Weld current at about 10 V must stay out of a seam welder's frame where a 150 mm wide copper bar is bolted down on the steel arm, in a place that is often wet. With y measured from the wheel's axis towards the column, the flat seat runs from y -15 to about 235, and a stop block touches the bar's left edge, 75 mm from the centre line. Four M12 screws pass at 57 mm either side of the centre, y 83 and 178, inside insulating bushes of 15.8 mm outside diameter that end 3.55 mm above the seat. The wheel presses down with 7.85 kN at y 0, at least 2 mm of insulation is required, and 30 are needed a year.

What is needed is a flat, stiff insulator that stands pressure and damp. I use phenolic laminate, 150 x 234 x 3 mm, routed from sheet. Rubber or soft plastic would creep under the screws and let the wheel sink.

The 3 mm thickness is above the required 2 mm. The wheel presses close to the front edge, so only about the first 45 mm carries it. Spread over the bar's width, that is 2 x 7,850 / (45 x 150) = 2.3 MPa at the edge, which is low for laminate.

The sheet is as wide as the bar, since the stop block leaves no more room on the left. It ends at y 219, short of the bend in the seat, so it lies flat everywhere.

The screw holes are 12.5 mm, smaller than the bushes. The sheet's rim therefore reaches in under each bush and covers the gap between the bar's hole and the arm.

CAD program (OpenSCAD, mm):

```openscad
// Lower bar insulator.

$fn = 96;

eps = 0.01;
SIDES = [1, -1];

LAMINATE = 3;
INS_HOLE = 12.5;
KNEE_TIP_Y = -1865;
KNEE_TOP = [[0, 264], [-1611, 629], [KNEE_TIP_Y, 629]];
RAM_Y = -1850;  // the throat
TROUGH_SCREWS = [for (s = SIDES, y = [83, 178]) [s * 57, y]];
BAR_W = 150;

function span(width, middle = 0) = [middle - width / 2, middle + width / 2];

module block(x, y, z) {
    translate([min(x), min(y), min(z)])
        cube([abs(x[1] - x[0]), abs(y[1] - y[0]), abs(z[1] - z[0])]);
}

// A through hole at each place, down from the top face at z.
module drill(d, depth, places, z) {
    for (p = places)
        translate([p[0], p[1], z - depth - eps])
            cylinder(d = d, h = depth + 2 * eps);
}

difference() {
    block(span(BAR_W), [KNEE_TIP_Y - RAM_Y, KNEE_TOP[1][0] - RAM_Y - 20], [0, LAMINATE]);
    drill(INS_HOLE, LAMINATE, TROUGH_SCREWS, LAMINATE);
}
```
